Hoses and cables for three bar supports run lengthwise inside the welded bed of a tube cutting machine. They need something to be tied to.

1. Carry a bundle up to 23 mm across and 0.5 kg/m, with ties possible anywhere from the first cross tube to the last.
2. Eight cross tubes stand in the way, each 150 mm wide, centred at x = 823, 2,308, 2,898, 3,508, 4,993, 5,583, 6,193 and 7,678 mm.
3. All are pierced on one line by 50 mm holes. The bundle uses the same holes.
4. A fitter may pull with 50 N midway between two tubes; nothing may stay bent.
5. It goes through the stress-relief furnace and the paint shop with the bed.
6. 120 a year.

A plain round bar gives a tie point everywhere and needs no brackets. It is S235, sawn to 7,025 mm and welded to the cross tubes, so that it stands the furnace and is painted with the bed. It ends 10 mm past the outer tubes, which leaves room for the welds.

The bar lies on the bottom of the holes. At 10 mm diameter it leaves 40 mm above it for the 23 mm bundle.

The longest free span is 1,335 mm. With welded ends, 50 N gives 50 x 1,335 / 8 / 98 = 85 MPa. A 6 mm bar would see about 390 MPa and stay bent.

The length exceeds 6 m stock, so the bar has to be ordered long.

CAD program (build123d, mm):

```python
"""Hose rail. Runs through the ribs, which are the bed's cross tubes; the supports' hoses and cables are tied to it.

z runs along the bar, as x does along the bed; z = 0 is the bar's end at x = 738.
"""

from math import cos, radians
from build123d import *

RIB_W = 150
HOSE_RAIL_D = 10
WHEEL_X, WHEEL_PITCH = 2020, 2685
ARM_L = 700
ARM_ANGLE = 13
PIVOT_X = [round(WHEEL_X + k * WHEEL_PITCH - ARM_L * cos(radians(ARM_ANGLE))) for k in range(3)]
ANCHOR = (-415, -210)
LUG_L = 25
RIB_X = [100, *(x + ANCHOR[0] - LUG_L - RIB_W / 2 for x in PIVOT_X), *(x + 970 for x in PIVOT_X), *(x + 1560 for x in PIVOT_X[:2])]
HERE = [Location()]


def raised(places, height):
    return [place * Pos(0, 0, height) for place in places]


def rod(d, start, end, places=HERE, mode=Mode.ADD):
    with Locations(*raised(places, (start + end) / 2)):
        Cylinder(d / 2, abs(end - start), mode=mode)


HOSE_RAIL_X = (RIB_X[1] - RIB_W / 2 - 10, max(RIB_X) + RIB_W / 2 + 10)

with BuildPart() as rail:
    rod(HOSE_RAIL_D, 0, HOSE_RAIL_X[1] - HOSE_RAIL_X[0])

result = rail.part
```
